An energy chain brings cables and hoses to a moving gantry, and it needs a shelf to lie on. Datum: the M6 thread in the inner face of the front post.

- A second post, with its M6 thread at the same height, stands 1,075 mm further back. Both are 50.8 square and welded into a frame, so either may be 3 mm out.
- The chain's underside is 30 above the threads, and its middle is 35.4 outboard of the posts' inner faces, in line with the posts. It is 63 wide.
- The chain's fixed end takes two M4 screws from below, 497 back and 30 apart. From there it rolls out to 865 back, and must not slip off outboard.

Chain, cables and hoses weigh about 3 kg and shake as the gantry reverses. There is room for 100 outboard of the posts' inner faces. Inboard, the gantry's arm that tows the chain passes 6.6 from these faces, from 225 to 735 back; it can be shifted along the slots of the gantry's beam. Damp, with some mud. One per machine, 30 a year.

The chain lies in line with the posts, so the shelf has to fit between them and still be screwed to their inner faces. I fold it from 2.28 mm aluminium 5052: a floor 73 mm wide, a lip 22 mm high outboard, and a flange 43 mm deep that hangs down inboard.

At each post the floor and lip are cut away, 55 mm to either side of the post's middle. Only the flange runs on, as a tab that lies on the post and takes the screw. The tray is 1,115 mm long over these tabs.

The flange stands 2.3 mm inboard of the posts' faces. That leaves 4.3 mm to the passing arm, but only 1.3 mm if both posts are 3 mm out towards it. So the gantry is first pushed through its whole stroke by hand, and where the arm comes too near, it is shifted inboard in its slots.

The lip keeps the chain on the shelf. Together with the flange it also stiffens the long span; a flat strip of this sheet would bounce under 3 kg.

The screw holes are 13 mm for M6, so that each screw can sit 3 mm off in any direction under a wide washer. Bare aluminium needs no coating here.

The part in CadQuery (millimetres):

```python
"""Long tray, drawn in its place on the machine.

The datum, the thread in the front post's inner face, lies at (-844.6, 345, 1045). Outboard is -x, back is +y, up is +z.
"""

import math
import cadquery as cq

SKIN = 2.28
CLEAR = {3: 3.4, 4: 4.5, 5: 5.5, 6: 6.6, 8: 9, 10: 11, 12: 13.5, 14: 15.5}
OVERSIZE = {5: 12, 6: 13, 12: 18}  # where a piece spans two members of the welded frame: each screw floats 3 every way, under a wide washer
WIDTH = 2240
HEIGHT = 1530


def bend_radius(t):
    return math.ceil(1.25 * t)


TUBE = 50.8
HALF = TUBE / 2
FRAME_X = 870
MID_PORTAL, REAR_PORTAL = 345, 1420
INSIDE_X = FRAME_X - HALF
GANTRY_Y = 870
LONG_TRAY_Z = 1075
LONG_TRAY_SCREWS = [(y, LONG_TRAY_Z - 30) for y in (MID_PORTAL, REAR_PORTAL)]
PROFILE = 80
DRAG_W = 63
DRAG_END = 20
DRAG_CHEEK = 6
DRAG_HALF = DRAG_W / 2 + 0.1 + DRAG_CHEEK
PROFILE_FRONT = GANTRY_Y - PROFILE / 2
LONG_DRAG = cq.Plane((-FRAME_X - 10, PROFILE_FRONT + DRAG_END, LONG_TRAY_Z), (0, -1, 0), (0, 0, 1))
DRAG_HOLES = [(8, -15), (8, 15)]

floor, lip = LONG_TRAY_Z - SKIN, LONG_DRAG.origin.x - DRAG_HALF
start, end = MID_PORTAL - 20, REAR_PORTAL + 20
inner = bend_radius(SKIN)
outer = inner + SKIN

# the folded sheet
tray = (
    cq.Workplane("XZ", origin=(0, start, 0))
    .polyline([
        (lip, floor + 22),
        (lip, floor),
        (-INSIDE_X, floor),
        (-INSIDE_X, floor - 43),
        (-INSIDE_X + SKIN, floor - 43),
        (-INSIDE_X + SKIN, floor + SKIN),
        (lip + SKIN, floor + SKIN),
        (lip + SKIN, floor + 22),
    ])
    .close()
    .extrude(start - end)
)
for x, z, r in (
    (lip + SKIN, floor + SKIN, inner),
    (lip, floor, outer),
    (-INSIDE_X, floor, inner),
    (-INSIDE_X + SKIN, floor + SKIN, outer),
):
    corner = cq.selectors.NearestToPointSelector((x, (start + end) / 2, z))
    tray = tray.edges("|Y").edges(corner).fillet(r)

# room for the portals: only the flange runs on past them
for y in (MID_PORTAL, REAR_PORTAL):
    tray = tray.cut(
        cq.Workplane("XY", origin=(-WIDTH / 2, y, floor - 12))
        .box(WIDTH, 110, HEIGHT - (floor - 12), centered=(True, True, False))
    )

# screws to the frame, and the drag chain's end
tray = tray.cut(
    cq.Workplane("YZ", origin=(-INSIDE_X, 0, 0))
    .pushPoints(LONG_TRAY_SCREWS)
    .circle(OVERSIZE[6] / 2)
    .extrude(14, both=True)
)
tray = tray.cut(
    cq.Workplane(LONG_DRAG)
    .pushPoints(DRAG_HOLES)
    .circle(CLEAR[4] / 2)
    .extrude(14, both=True)
)

result = tray
```
